- Drives and carries one wheel of a skid-steered outdoor robot.
- Datum: outboard face of the outer bearing, inboard positive.
- Two bearings of 20 mm bore, at 0 to 14 and 90.5 to 108.5, with a spacer tube between them.
- Belt pulley, 20 mm bore with a 6 mm keyway, from 108.5 to 150.5; belt centre at 131.5. Nothing else holds it on the axle.
- Shaft seal for a 25 mm surface, from -1 to -8.
- Wheel plate, 6 mm thick, seated at -20: 17.1 mm centre bore, four M6 on a 36 mm circle. The rim round this seat has a 48.4 mm hole.
- Loads: 80 N m; 4.4 kN belt pull; 1 kN upright at the wheel's middle (-18.5), and 0.7 kN sideways at the tyre's foot, 165 mm below.
- 500 a year, in wet and mud.

Two places decide the strength. At the inner bearing the belt bends the shaft with 4.4 kN x 32 mm = 141 N m. At the outer one the wheel does the same: 1 kN x 25.5 mm + 0.7 kN x 165 mm = 141 N m. On 20 mm that is 180 MPa, reversing as the wheel turns, plus 51 MPa of torsion, so I use 42CrMo4, bought quenched and tempered.

Shaft and wheel flange are turned as one piece from bar. A separate hub would need another key or clamp just where the wheel's load is greatest. The flange is 48 mm across, to enter the rim, and 10 mm thick, with a 16.8 mm pilot for the wheel plate.

A 25 mm collar carries the seal's lip and stops the outer bearing. An M8 thread in the inner end clamps pulley, bearings and spacer against it, so no ring grooves are cut. The shaft ends 1 mm inside the pulley's face, so the washer presses on the pulley. The bearing seats are ground; the keyway is 36 mm long and ends before the bearing. The collar is induction hardened to 55 HRC and ground without feed, since mud wears a soft surface under the lip and a turned one leaks along its spiral.

The corner where the outer bearing's seat meets the collar has a radius of 0.8 mm. The wheel still bends the shaft there with 1 kN x 18.5 mm + 0.7 kN x 165 mm = 134 N m, or 171 MPa, and a sharp corner would raise that threefold or more, past the 500 MPa or so that even quenched and tempered 42CrMo4 bears in reversed bending. The radius brings the peak down to about 340 MPa, clears the bearing's own 1 mm corner and lets the seat be ground.

The model, in FreeCAD:

```python
"""Long axle. Z runs outboard from the robot's middle plane; the outer bearing's outboard face, the brief's datum, is at Z = 259."""

import math
import FreeCAD as App
import Part
from FreeCAD import Vector

TRACK = 555
WHEEL_Y = TRACK / 2
RIM_T = 1.5
HUB_PCD = 36
PLATE_T = 6
PILOT_D = 17
PULLEY_FACE = 38
PULLEY_FLANGE = 1.5
PULLEY_BOSS = (28, 4)
TRACK_MID, TRACK_GAP = 148, PULLEY_FACE + 2 * PULLEY_FLANGE  # from the robot's middle plane
TRACKS = {way: TRACK_MID + way * TRACK_GAP / 2 for way in (-1, 1)}
AXLE_D, COLLAR_D, SLIP, TIGHT, LEAD_IN = 20, 25, 0.02, 0.01, 0.5  # play of a slip fit, interference of bearing seats and keyways
BEARING_OUT = 245
BEARING_W = 14
SEAT_CORNER = 0.8  # radius between the outer bearing's seat and the collar; clears the bearing's own corner of 1
BEARING_IN = {way: z + PULLEY_FACE / 2 + PULLEY_BOSS[1] for way, z in TRACKS.items()}  # each inner bearing stands against its pulley
AXLE_IN = {way: z - PULLEY_FACE / 2 + 1 for way, z in TRACKS.items()}  # short of the pulley's face, so that the end screw clamps pulley, bearings and spacer
HUB_D = 48
HUB_T = 10
HUB_OUT = WHEEL_Y + RIM_T
END_THREAD = 24
COLLAR_IN, HUB_IN, AXLE_TIP = BEARING_OUT + BEARING_W, HUB_OUT - HUB_T, HUB_OUT + PLATE_T + LEAD_IN
KEY_W = 6
KEY_SUNK = 3.5
AXLE_KEY = 36
KEY_AT_AXLE = {way: z + 3 + AXLE_KEY / 2 for way, z in AXLE_IN.items()}
SHANK_LINE = {way: [(AXLE_D / 2 - LEAD_IN, z), ((AXLE_D - SLIP) / 2, z + LEAD_IN), ((AXLE_D - SLIP) / 2, BEARING_IN[way] - 1.2), ((AXLE_D + TIGHT) / 2, BEARING_IN[way] - 0.1),
                    ((AXLE_D + TIGHT) / 2, COLLAR_IN), (COLLAR_D / 2 - LEAD_IN, COLLAR_IN), (COLLAR_D / 2, COLLAR_IN + LEAD_IN), (COLLAR_D / 2, HUB_IN)] for way, z in AXLE_IN.items()}
HUB_LINE = [(HUB_D / 2, HUB_IN), (HUB_D / 2, HUB_OUT - LEAD_IN), (HUB_D / 2 - LEAD_IN, HUB_OUT), ((PILOT_D - 0.2) / 2, HUB_OUT), ((PILOT_D - 0.2) / 2, AXLE_TIP - LEAD_IN),
            ((PILOT_D - 0.2) / 2 - LEAD_IN, AXLE_TIP)]
THREADS = {3: 0.5, 4: 0.7, 5: 0.8, 6: 1, 8: 1.25}  # metric coarse pitches


def polar(r, degrees):
    return r * math.cos(math.radians(degrees)), r * math.sin(math.radians(degrees))


def pierce(shape, places, d, reach=14):
    """Round holes through a wall of the part that is being built."""
    for x, y, z in places:
        shape = shape.cut(Part.makeCylinder(d / 2, reach, Vector(x, y, z - reach / 2)))
    return shape


def tap_depths(size, depth):
    """Core drill, and the depth that it is drilled to, for a blind metric thread."""
    pitch = THREADS[size]
    return round(size - pitch, 1), depth + 4 * pitch


def tapped(shape, places, size, depth):
    """Blind threads, going in along -z of each place."""
    core, drilled = tap_depths(size, depth)
    for place in places:
        for d, deep in ((size, depth), (core, drilled)):
            hole = Part.makeCylinder(d / 2, deep, Vector(0, 0, 0), Vector(0, 0, -1))
            shape = shape.cut(hole.transformed(place.toMatrix()))
    return shape


HUB_HOLES = [polar(HUB_PCD / 2, 45 + 90 * k) for k in range(4)]
way = -1

half = [(0, AXLE_IN[way]), *SHANK_LINE[way], *HUB_LINE, (0, AXLE_TIP), (0, AXLE_IN[way])]
profile = Part.Face(Part.makePolygon([Vector(x, 0, z) for x, z in half]))
shaft = profile.revolve(Vector(0, 0, 0), Vector(0, 0, 1), 360)
seat_edges = [e for e in shaft.Edges if isinstance(e.Curve, Part.Circle)
              and abs(e.Curve.Center.z - COLLAR_IN) < 0.05 and e.Curve.Radius < COLLAR_D / 2 - 1]
shaft = shaft.makeFillet(SEAT_CORNER, seat_edges)

shaft = pierce(shaft, [(x, y, HUB_IN + HUB_T / 2) for x, y in HUB_HOLES], 6)
shaft = tapped(shaft, [App.Placement(Vector(0, 0, AXLE_IN[way]), App.Rotation(Vector(1, 0, 0), 180))], 8, END_THREAD)

key_x = AXLE_D / 2 - KEY_SUNK
key_r = (KEY_W - TIGHT) / 2
key_low = KEY_AT_AXLE[way] - AXLE_KEY / 2
key_high = KEY_AT_AXLE[way] + AXLE_KEY / 2
a = Vector(key_x, key_r, key_low + key_r)
b = Vector(key_x, key_r, key_high - key_r)
c = Vector(key_x, -key_r, key_high - key_r)
d = Vector(key_x, -key_r, key_low + key_r)
slot = Part.Wire([
    Part.LineSegment(a, b).toShape(),
    Part.Arc(b, Vector(key_x, 0, key_high), c).toShape(),
    Part.LineSegment(c, d).toShape(),
    Part.Arc(d, Vector(key_x, 0, key_low), a).toShape(),
])
shaft = shaft.cut(Part.Face(slot).extrude(Vector(KEY_W, 0, 0)))

result = shaft
Part.show(result)
```
